A robot's drive wheel hangs on a 15 mm steel arm that swings 3.5° each way on a 20 mm pin. Because the wheel stands to one side of the arm, a second bush is needed beside the one in the arm, and this part holds it.

It stands square on the arm's inner face, concentric with the pin, and its free end is 29 mm from that face. The bush is 23 mm outside and 15 mm long, pressed in from the free end, with a flange 30 mm across that bears on the end face. Frame parts leave a clear diameter of 60 mm. The bush carries 0.8 kN across the pin in normal running, and about 4 kN when the arm strikes its stop. The yearly need is 800.

The part is a short tube, so it is sawn from thick-walled S235 tube and welded to the arm.

The bush's flange needs a face at least 30 mm across. An outside diameter of 36 mm gives that, with 3 mm to spare all round, and leaves a 6.5 mm wall round the 23 mm bore. The worst load acts at the bush's middle, 21.5 mm from the arm: 4 kN × 21.5 mm = 86 N m. On a 36/23 mm section this is only 23 MPa at the weld, so the flange, not strength, sets the diameter.

The bore runs straight through at 23 mm. That lets one reamer finish this seat and the arm's together after welding, when the heat can no longer pull them out of line. A 0.5 mm lead-in at the free end guides the bush as it is pressed in.

CAD program (FreeCAD, mm):

```python
"""Rocker boss. It sets the two bushes apart."""

import FreeCAD as App
import Part
from FreeCAD import Vector

ROCKER_X = 194
BOSS_X = 165
BOSS_D = 36
PIVOT_BUSH = 23


def fit_bore(shape, d, z0, z1):
    """A reamed or bored seat, with a lead-in at z1."""
    mouth = d + 1
    depth = (mouth - d) / 2
    bore = Part.makeCylinder(d / 2, z1 - z0, Vector(0, 0, z0))
    countersink = Part.makeCone(d / 2, mouth / 2, depth, Vector(0, 0, z1 - depth))
    return shape.cut(bore).cut(countersink)


BOSS_L = ROCKER_X - BOSS_X

p = Part.makeCylinder(BOSS_D / 2, BOSS_L)
p = fit_bore(p, PIVOT_BUSH, 0, BOSS_L)

result = p.removeSplitter()
Part.show(result)
```
